- The tank of a spraying drone rests on brackets at its four legs. This part lets a flat bracket be bolted to a round leg.
- Datum: the leg's axis, at the middle of the joint.
- Leg: 20 mm aluminium tube with a 1 mm wall. Two 4.1 mm cross holes pass through it, 10 mm above and below the middle.
- Bracket: flat, 15 mm thick, with its near face 12.5 mm from the axis and M4 threads in line with the leg's holes.
- The bolts are put in from the side away from the bracket.
- Load at 3 g: 173 N downward, 48 mm inboard of the leg and 20 mm to the bracket's side of its axis.
- The part is slid up the leg from its lower end during assembly.
- Spray mist and wash water.
- 1,200 a year.

Bolted straight to the leg, the bracket would touch the tube along a line and rock, and the bolts would flatten the 1 mm wall. A square block round the leg gives it a flat face and takes the bolts' squeeze.

I saw it from 25 mm square 6061-T6 bar, since half of 25 mm is just the 12.5 mm to the bracket. Only drilling remains. The 20.1 mm bore slides up the leg, helped by a small chamfer at each end, and leaves about 2.4 mm of wall at the thinnest, or 2.0 mm at the chamfers' edges.

Two 4.5 mm holes, 20 mm apart, take M4 × 35 bolts, which pass the block and enter the bracket by 10 mm. The load turns the joint with 173 × 0.048 = 8.3 N m, or about 415 N on each bolt over that distance. The 34 mm length leaves 4.7 mm beyond each hole and lets the bore share this moment along the leg. Anodising protects it from the wash water.

The part in FreeCAD (millimetres):

```python
"""Hanger block. It lies round a leg, along x, and gives the hanger a flat seat."""

import FreeCAD as App
import Part
from FreeCAD import Vector

LEG_D = 20
HANGER_BLOCK = (25, 34)
HANGER_BOLTS = (-10, 10)
CLEAR = {3: 3.4, 4: 4.5, 5: 5.5, 6: 6.2, 8: 8.2}


def bore(at, along, d, depth):
    """A hole in the part being built."""
    return Part.makeCylinder(d / 2, depth, Vector(*at), Vector(*along))


def lead_in(at, along, d, size):
    """A 45 degree chamfer on a hole's mouth."""
    return Part.makeCone(d / 2 + size, d / 2, size, Vector(*at), Vector(*along))


width, length = HANGER_BLOCK
block = Part.makeBox(length, width, width, Vector(-length / 2, -width / 2, -width / 2))
block = block.cut(bore((-length / 2, 0, 0), (1, 0, 0), LEG_D + 0.1, length))
for s in (-1, 1):
    block = block.cut(lead_in((s * length / 2, 0, 0), (-s, 0, 0), LEG_D + 0.1, 0.45))
for x in HANGER_BOLTS:
    block = block.cut(bore((x, -width / 2, 0), (0, 1, 0), CLEAR[4], width))

result = block
Part.show(result)
```
